The owner of a pool cleaner reads its status from a 3 mm LED inside the sealed pod, and a window in the pod's floor has to show the light and keep out water at 20 kPa. 20,000 are made a year. The floor is 3 mm thick with a 7.2 mm hole. The LED points outward on the hole's axis, with its tip 0.7 mm below the floor's inner face and its 3.8 mm collar resting 3.5 mm above that face; the pod is knocked about on the deck and meets chlorinated water and sun.

Polycarbonate is clear and survives knocks that would chip acrylic. Plain grades yellow in the sun, so it must be a UV-stabilised one. The part is a small stepped plug, moulded with its pocket on the core.

It goes in from inside. A 10 mm flange, 1.5 mm thick, lies on the floor round the hole and takes the adhesive. Water pushes on the plug with about 0.8 N, which tries to lift the flange, but the bond has some 38 mm² and sees only 0.02 MPa.

The plug is 7 mm across, with 0.1 mm round it in the hole. Its outer end is a shallow cone, 0.5 mm proud at the middle and level with the floor's outer face at 6 mm across, so dirt wipes off the window and doesn't collect in a pit. The bevel round it lies below that face and leaves a groove 0.6 mm wide and 0.5 mm deep, where some dirt can stay, but outside the middle 6 mm.

The pocket is about 3 mm wide and ends 0.3 mm past the LED's tip. That leaves 2.5 mm of solid window. Its collar, 3.5 mm above the floor, seats the LED at the right depth.

The model, in FreeCAD:

```python
"""Lens."""

import FreeCAD as App
import Part
from FreeCAD import Vector

POD_WALL = 3
LENS_D = 7
LENS_FLANGE = 10


def turned(points):
    """A solid of revolution about the plane's normal, from (r, z) corners."""
    corners = [Vector(r, 0, z) for r, z in points]
    half = Part.Face(Part.makePolygon(corners + corners[:1]))
    return half.revolve(Vector(0, 0, 0), Vector(0, 0, 1), 360)


def make_lens():
    """Its flange lies on the pod's floor at z = 0; the lamp sits in its back."""
    return turned([
        (0, -POD_WALL - 0.5),
        (LENS_D / 2 - 0.5, -POD_WALL),
        (LENS_D / 2 - 0.03, -POD_WALL + 0.5),
        (LENS_D / 2, 0),
        (LENS_FLANGE / 2, 0),
        (LENS_FLANGE / 2 - 0.1, 1.5),
        (3.4, 1.5),
        (3.3, 3.5),
        (1.55, 3.5),
        (1.5, -1),
        (0, -1),
    ])


result = make_lens()
Part.show(result)
```
